- Makes three code dials click at each digit and hold there, each on its own.
- Datum: the dials' axis, at mid-height of the middle dial, mm.
- Dials: Ø14, 3.6 high, at z −6.6, 0 and 6.6. Each rim has ten notches, 0.4 deep with a radius of 1.0. At every digit one notch stands at 162° from +x.
- Space in the body: flat wall at x −10.2, open toward the rims, y from −3.9 to 3.9, z from −8.65 to 8.65.
- A dial must turn either way with at most 4 N at its rim.
- Painted, greased rims; damp air.
- One set per lock, 300,000 locks a year; every extra piece to place costs money.

Only about 3 mm lies between wall and rim, too little for a straight spring with a soft stroke. So I fold the strip into a hairpin. It goes down the wall, across, and back up to the rim, which gives each finger roughly 10 mm of bending length.

One spine, 16.6 mm tall, carries three fingers 3.4 mm wide. They bend separately, yet the assembler places a single piece. It needs no fixing, as it is squeezed between wall and dials.

The nose has 45° flanks, so the dial can turn either way, and its outer radius of 1.0 mm matches the notch. Free, it would stand 0.7 mm deeper than the notch's floor. After the plays I estimate that 0.9 N is left to hold the dial; this has to be measured.

The material is 0.2 mm stainless spring steel 301, formed in a progressive die. Inside radii of 0.8 mm are four thicknesses, which spares the hard strip.

CAD program (CadQuery, mm):

```python
"""Detent leaf. Origin on the dials' axis, at the middle dial."""

from math import cos, radians, sin
import cadquery as cq

DIAL_Z = 8.5
DIAL_PITCH = 6.6
DIAL_D = 14
DIGITS = 10
NOTCH_DEPTH = 0.4
STEP = 360 / DIGITS
DIALS = [DIAL_Z + i * DIAL_PITCH for i in range(3)]
LEAF_T, LEAF_R, LEAF_FINGER, LEAF_SPINE = 0.2, 0.8, 3.4, 5.5
LEAF_L = 2 * DIAL_PITCH + LEAF_FINGER
LEAF_NOTCH, LEAF_PRESS, NOSE_FLANK = 4.5 * STEP, 0.7, 45  # the notch that it lies in, its preload, the slope of its nose
LEAF_LEGS = [(7.4, -90), (2.3, 0), (4.6, 82),  # length and heading, from spine to nose
             (1.9, LEAF_NOTCH - 90 - NOSE_FLANK), (1.5, LEAF_NOTCH - 90 + NOSE_FLANK)]
NOSE_R = DIAL_D / 2 - NOTCH_DEPTH - LEAF_PRESS + LEAF_R + LEAF_T - (LEAF_R + LEAF_T / 2) / cos(radians(NOSE_FLANK))


def polar(length, heading):
    return cq.Vector(length * cos(radians(heading)), length * sin(radians(heading)), 0)


LEGS = [polar(length, heading) for length, heading in LEAF_LEGS]
LEAF_START = polar(NOSE_R, LEAF_NOTCH) - sum(LEGS[:-1], cq.Vector(0, 0, 0))

path = cq.Wire.makePolygon(
    [sum(LEGS[:i], LEAF_START) for i in range(len(LEGS) + 1)]
).fillet(LEAF_R + LEAF_T / 2)

fingers = (
    cq.Workplane("XZ", origin=(LEAF_START.x, LEAF_START.y, 0))
    .pushPoints([(0, z - DIALS[1]) for z in DIALS])
    .rect(LEAF_T, LEAF_FINGER)
    .sweep(cq.Workplane(obj=path))
)
spine = (
    cq.Workplane("XY", origin=(LEAF_START.x, LEAF_START.y - LEAF_SPINE, 0))
    .box(LEAF_T, LEAF_SPINE, LEAF_L, centered=(True, False, True))
)

result = spine.union(fingers)
```
